The hollow foot of a bench-mounted robot arm needs a closure underneath that keeps out dust and coolant mist (IP54) and carries the arm's protective earth terminal, an M4 stud pressed in 15 mm and 30 mm off the centre along two square axes. Measured from the bench, the foot has a recess 121.6 mm across and 4 mm deep with six M3 threads on a 113 mm circle, the first 30° from the 15 mm axis; inside them a step 107.4 mm across and 1.15 mm deeper holds a sealing ring of 1.5 mm cord, which the closure must press flat. The foot is anodised aluminium, and the earth must reach it through the closure. Nothing may stand below the bench plane, and 5,000 are needed a year.

The job is to press a ring flat and give the earth stud a sound metal seat, which a plain disc does. I blank it from 2 mm 5052 sheet: at 5,000 a year one die pierces all the holes and cuts the rim, and the alloy resists coolant bare, so the stud has metal contact without masking a coating. The foot is another matter: its anodising insulates, and on an anodised floor the earth would pass from disc to arm only by the six screws, whose threads sit in anodised holes with thread lock and can't be relied on. So I ask the foot's designer to have the recess floor, from the 107.4 mm step out to 121.6 mm, masked from anodising or machined bare after it. The screws then clamp the disc's bare top on bare metal. Mist can reach this joint, as it lies outside the sealing ring, but disc and foot are both aluminium and make no galvanic pair.

The disc is 121 mm across, 0.3 mm clear all round in its recess. Its 2 mm thickness fills half the recess and leaves 2 mm below for M3 button heads, which are 1.65 mm high. Held against the recess floor, it squeezes the 1.5 mm cord to 1.15, about a quarter. The six 3.4 mm holes keep 2.3 mm of metal to the rim, more than the sheet's thickness, so they pierce cleanly. The stud's hole is 4 mm for a press fit.

The part in CadQuery (millimetres):

```python
"""Foot cover, the right way up; z = 0 is its underside, which lies 2 mm above the bench."""

import math
import cadquery as cq

CLEARANCE = {2: 2.4, 2.5: 2.9, 3: 3.4, 4: 4.5, 6: 6.6, 8: 8.5}
COVER_D, COVER_T, COVER_RECESS, COVER_CIRCLE = 121, 2, 4, 113
EARTH_STUD = (15, 30)


def sin(angle):
    return math.sin(math.radians(angle))


def cos(angle):
    return math.cos(math.radians(angle))


def polar(r, angle, z=0):
    return (r * cos(angle), r * sin(angle), z)


def bolt_circle(d, count, z=0):
    """Evenly spaced points, symmetric about the x axis and off it."""
    return [polar(d / 2, (k + 0.5) * 360 / count, z) for k in range(count)]


def foot_threads():
    return [(p, (0, 0, 1), 3, 7) for p in bolt_circle(COVER_CIRCLE, 6, COVER_RECESS)]


def cover_holes():
    return [(p[:2], CLEARANCE[3]) for p, *_ in foot_threads()] + [(EARTH_STUD, 4)]


# uncoated: its top earths the foot, whose recess floor must be bare too
cover = cq.Workplane("XY").circle(COVER_D / 2).extrude(COVER_T)
for centre, d in cover_holes():
    cover = cover.cut(cq.Workplane("XY").moveTo(*centre).circle(d / 2).extrude(COVER_T))

result = cover
```
